- Turns a probe fork about the vertical, half a turn, in line with a small stepper.
- Datum: underside of the upper bearing pair.
- Upper pair: bore 6 mm, inner rings 8.9 mm across, 0 to 10 mm up; a 5 mm long M6 x 0.75 lock nut sits on top.
- Coupling hub: bore 5 mm, 28 to 33.5 mm up.
- Magnet collar: bore 10.1 mm, 9 to 16 mm down, fitted from above.
- Lower bearing: bore 8 mm, inner ring 10.6 mm across, 29.5 to 34.5 mm down, pressed on from below.
- Fork head: bore 6 mm, 41 to 57 mm down.
- Hub, collar and fork are each held by an M3 set screw from the front, midway along.
- Loads: 0.07 N·m, and 5 N sideways at the probe tip, 147 mm down.
- 30 a year.

Every neighbour slides on from one end or the other, so the diameters fall away from the middle both ways. The middle stays at 10 mm, the size of the bright bar, and only the ends are turned.

Upwards, a short 8 mm step stands under the bearing pair, so that it touches the 8.9 mm inner ring and nothing else. The 6 mm journal runs 16 mm up to take the pair and, on a thread at its top, the nut, then the shaft drops to 5 mm for the coupling. Downwards, the lower bearing is pressed on 8.005 mm against the 10 mm shoulder, and the last 14 mm are just under 6 mm for the fork.

The weakest place is where the 6 mm end begins: 5 N × 106 mm there gives 25 MPa, which 303 hardly notices. I choose 303 because it turns cleanly and needs no plating that would upset the fits.

Three flats, 0.5 mm deep and in line, seat the set screws. They fix the angles, and burrs from the screws stay below the surface.

The model, in OpenSCAD:

```openscad
// Spindle. z runs up from the bench, and the underside of the upper bearing pair lies at z = 246; the front is -y.

$fn = 96;

LEAD_IN = 0.4;
BEARING_BORE = 6;
FAR_FLOAT = 0.5;
FAR_PRESS = 0.005;
SCREW_D = 8;
FRAME_ZS = [246, 302];
WINDOW_ZS = [258, 293.5];
STEPPER_SHAFT = 19;
SHAFT_D = 5;
DISC_L = 3.5;
HOUSING_H = 30;
HOUSING_Z = FRAME_ZS[0] - HOUSING_H;
STEADY_BORE = 8;
STEADY_SHOULDER = HOUSING_Z + FAR_FLOAT;
COLLAR_H = 7;
COLLAR_Z = 230;
SPINDLE_D = 10;
SPINDLE_TIP_D = 6;
SPINDLE_TIP_L = 14;
SPINDLE_STEP = 2;
FLAT_DEPTH = 0.5;
CROSS_HEAD = [28, 14, 16];
CROSS_HEAD_Z = 189;

SPINDLE_NECK = CROSS_HEAD_Z + CROSS_HEAD[2];
SPINDLE_TOP = FRAME_ZS[1] - STEPPER_SHAFT - DISC_L;
// [diameter, middle z, length]
SPINDLE_FLATS = [
    [SPINDLE_TIP_D, CROSS_HEAD_Z + CROSS_HEAD[2] / 2, 5],
    [SPINDLE_D, COLLAR_Z + COLLAR_H / 2, 5],
    [SHAFT_D, SPINDLE_TOP - 2, 7]
];

tip = SPINDLE_TIP_D / 2 - 0.01;
stem = SPINDLE_D / 2;
journal = BEARING_BORE / 2;
end = SHAFT_D / 2 - 0.02;
low = SPINDLE_NECK - SPINDLE_TIP_L;
shoulder = FRAME_ZS[0];
thread_top = WINDOW_ZS[0] + 4;
steady = (STEADY_BORE + FAR_PRESS) / 2;

module block(xs, ys, zs) {
    translate([xs[0], ys[0], zs[0]])
        cube([xs[1] - xs[0], ys[1] - ys[0], zs[1] - zs[0]]);
}

function both(width) = [-width / 2, width / 2];

// A body of revolution about z, from [radius, z] corners.
module turned(profile) {
    rotate_extrude()
        polygon(profile);
}

module spindle() {
    difference() {
        turned([
            [0, low],
            [tip - LEAD_IN, low],
            [tip, low + LEAD_IN],
            [tip, SPINDLE_NECK],
            [steady - LEAD_IN, SPINDLE_NECK],
            [steady, SPINDLE_NECK + LEAD_IN],
            [steady, STEADY_SHOULDER],
            [stem, STEADY_SHOULDER],
            [stem, shoulder - SPINDLE_STEP],
            [SCREW_D / 2, shoulder - SPINDLE_STEP],
            [SCREW_D / 2, shoulder],
            [journal, shoulder],
            [journal, thread_top - (journal - end)],
            [end, thread_top],
            [end, SPINDLE_TOP - LEAD_IN],
            [end - LEAD_IN, SPINDLE_TOP],
            [0, SPINDLE_TOP]
        ]);
        for (flat = SPINDLE_FLATS) {
            d = flat[0];
            z = flat[1];
            length = flat[2];
            block(both(d), [-d, FLAT_DEPTH - d / 2], [z - length / 2, z + length / 2]);
        }
    }
}

spindle();
```
